We need the fixed upper half of a telescoping leg. Heights are from its lower end.

- Top: meets the flat underside of a crossmember at 453 mm and passes it up to 115 Nm of bending.
- Inside: a drawn tube of 50 mm slides up the full length. It must go in freely whatever the stock tolerances.
- Bottom: sits 3 mm deep in a 57.4 mm recess of a clamp ring, joined to it all round. The ring has a 5 mm slit and must still be able to close by about 0.5 mm on its diameter.
- Side: a hollow tie, 40 mm high and 25 mm wide, is welded on at 108 mm, on the same side as the ring's slit. Its other end is closed too.

The leg carries 4.2 kN. Quantity: 8,000 a year.

Cold-drawn S235 tube, 57 x 3 mm, fits the ring's recess, and its 51 mm bore leaves nominally 1 mm for the sliding tube. It needs only sawing to 453 mm, then drilling and slitting in one set-up. Bending of 115 Nm gives about 18 MPa.

A closed tube end would hold the clamp ring open. The leg is therefore slit on one side, 5 mm wide like the ring, so that both close together. The slit runs up 72 mm to make the end supple, and stops in an 8 mm hole so that it has no sharp end to crack from. The hole's top is at 76 mm, 12 mm below the tie.

A second 8 mm hole at 108 mm opens into the tie and lets hot gas out while it is welded. The outside is powder coated and the bore masked, since paint would use up the sliding play.

CAD program (OpenSCAD, mm):

```openscad
// Outer leg.

$fn = 96;

// roller tops: legs right in, as set, at their rated limit
LOWEST = 600;
HEIGHT = 980;
HIGHEST = 1000;
ROLLER_D = 50;
RAIL_H = 80;
AXLE_DROP = 21;  // below the top of the rail
CROSS_T = 5;  // its web takes the legs' bending along the bed
OUTER_D = 57;
OUTER_WALL = 3;
OVERLAP = 75;
SLIT_W = 5;
// in the outer leg
SLIT_L = 72;
VENT_D = 8;
BRACE_UP = 108;
BAND_H = 25;
RECESS_DEPTH = 3;
PAD_H = 34;
FOOT_GAP = 10;  // room for the plug's rim, the jam nut and its spanner
AXLE_Z = HEIGHT - ROLLER_D / 2;
RAIL_Z = AXLE_Z + AXLE_DROP - RAIL_H;
INNER_Z = PAD_H + FOOT_GAP;
INNER_L = RAIL_Z - CROSS_T - (HEIGHT - LOWEST) - INNER_Z;  // pushed right in, it meets the crossmember
ENGAGED = OVERLAP + HIGHEST - HEIGHT;  // the legs' overlap as set
BAND_Z = INNER_Z + INNER_L - ENGAGED;
OUTER_Z = BAND_Z + BAND_H - RECESS_DEPTH;
OUTER_L = RAIL_Z - CROSS_T - OUTER_Z;
eps = 0.01;

module tube(diameter, wall, length) {
    difference() {
        cylinder(d = diameter, h = length);
        translate([0, 0, -eps])
            cylinder(d = diameter - 2 * wall, h = length + 2 * eps);
    }
}

difference() {
    tube(OUTER_D, OUTER_WALL, OUTER_L);
    rotate([90, 0, 90])
        linear_extrude(OUTER_D) {
            square([SLIT_W, 2 * SLIT_L], center = true);  // the tube's end closes with its band
            for (z = [SLIT_L, BRACE_UP])  // one hole ends the slit, one vents the brace
                translate([0, z])
                    circle(d = VENT_D);
        }
}
```
